- Holds a rod antenna under a drone's arm, parallel to it and pointing outward.
- Datum: the arm tube's axis; x outward from the arm's fold pivot, z up.
- Tube: 30 mm outside. The clamp has to be slid on from the outer end.
- Antenna: 10 mm rod of 12 g, its axis at z = −32. Its inner end is at x = 268, where a 1.8 mm coaxial lead leaves it.
- The lead comes out of the tube's underside at x = 255, through a grommet 6.5 mm across that stands out by 1.2 mm.
- Free length on the tube: x = 200 to 350.
- Load: about 1.5 N in a landing jolt, and rotor vibration all the time; neither tube nor antenna may creep or turn.
- Rain and sun, −20 to 50 °C. Make 200 a year.

One slit can tighten two bores. The clamp is a 36 mm ring round the tube with an 18 mm wide block below, and a 1.5 mm slit runs from the tube's bore down through the antenna's. Two tapping screws cross it at z = −22, between tube and antenna, and so close both. The ring is 3 mm thick, which flexes enough for this.

The antenna sits 22 mm deep in a 10.1 mm bore. Behind it a hollow 7.2 mm wide lets the lead turn from the tube into the rod. A groove of the same width runs from there to the clamp's inner end. Without it, the clamp couldn't pass the grommet as it slides on.

Windows in both sides of the ring take out nylon that does no work. The crossing hollows would need several cores in a mould; powder printing in PA12 makes them in one piece, without a tool.

CAD program (CadQuery, mm):

```python
"""Antenna clamp."""

import cadquery as cq

TUBE_D = 30
CLAMP_BORE = TUBE_D + 0.1
COLLAR_D = 35  # the ring's outside is 1 mm more
PINCH_Z = -23
SLIT = 1.5
ANTENNA_SPAN = (245, 290)
ANTENNA_Z = -32
ANTENNA_D = 10
ANTENNA_SEAT = 22
ANTENNA_BOX_W = 18
ANTENNA_SCREWS = (271, 284)
COAX_X = 255


def middle(span):
    return sum(span) / 2


def length(span):
    return span[1] - span[0]


def window(plane, x0, x1, y0, y1):
    """A rectangle between two corners."""
    return cq.Workplane(plane).center((x0 + x1) / 2, (y0 + y1) / 2).rect(abs(x1 - x0), abs(y1 - y0))


x, bottom = middle(ANTENNA_SPAN), ANTENNA_Z - 9
ring = (
    cq.Workplane("YZ", origin=(ANTENNA_SPAN[0], 0, 0))
    .circle(COLLAR_D / 2 + 0.5)
    .extrude(length(ANTENNA_SPAN))
)
block = (
    window("YZ", -ANTENNA_BOX_W / 2, ANTENNA_BOX_W / 2, bottom, 0)
    .extrude(length(ANTENNA_SPAN))
    .edges("|X")
    .fillet(3)
    .translate((ANTENNA_SPAN[0], 0, 0))
)
bore = cq.Workplane("YZ", origin=(x, 0, 0)).circle(CLAMP_BORE / 2).extrude(25, both=True)
side_windows = cq.Workplane("XY", origin=(x, 0, 0)).rarray(1, COLLAR_D, 1, 2).box(23, 12, 16)
slit = cq.Workplane("XY", origin=(x, 0, 0)).rect(50, SLIT).extrude(-50)
clamp = ring.union(block).cut(bore).cut(side_windows).cut(slit)

antenna = (
    cq.Workplane("YZ", origin=(ANTENNA_SPAN[1], 0, ANTENNA_Z))
    .circle(ANTENNA_D / 2 + 0.05)
    .extrude(-ANTENNA_SEAT)
)
clamp = clamp.cut(antenna)

# room for the coaxial lead
for corners in (
    (COAX_X - 4, COAX_X + 10, ANTENNA_Z - 3, -10),
    (COAX_X, ANTENNA_SPAN[1] - ANTENNA_SEAT, ANTENNA_Z - 3, ANTENNA_Z + 3),
    (ANTENNA_SPAN[0] - 1, COAX_X, -17, -10),  # slides over the grommet
):
    clamp = clamp.cut(window("XZ", *corners).extrude(3.6, both=True))

screws = cq.Workplane("XZ").pushPoints([(at, PINCH_Z + 1) for at in ANTENNA_SCREWS])
clamp = clamp.cut(screws.circle(1.15).extrude(ANTENNA_BOX_W / 2, both=True))
clamp = clamp.cut(screws.circle(1.6).extrude(ANTENNA_BOX_W / 2))

result = clamp
```
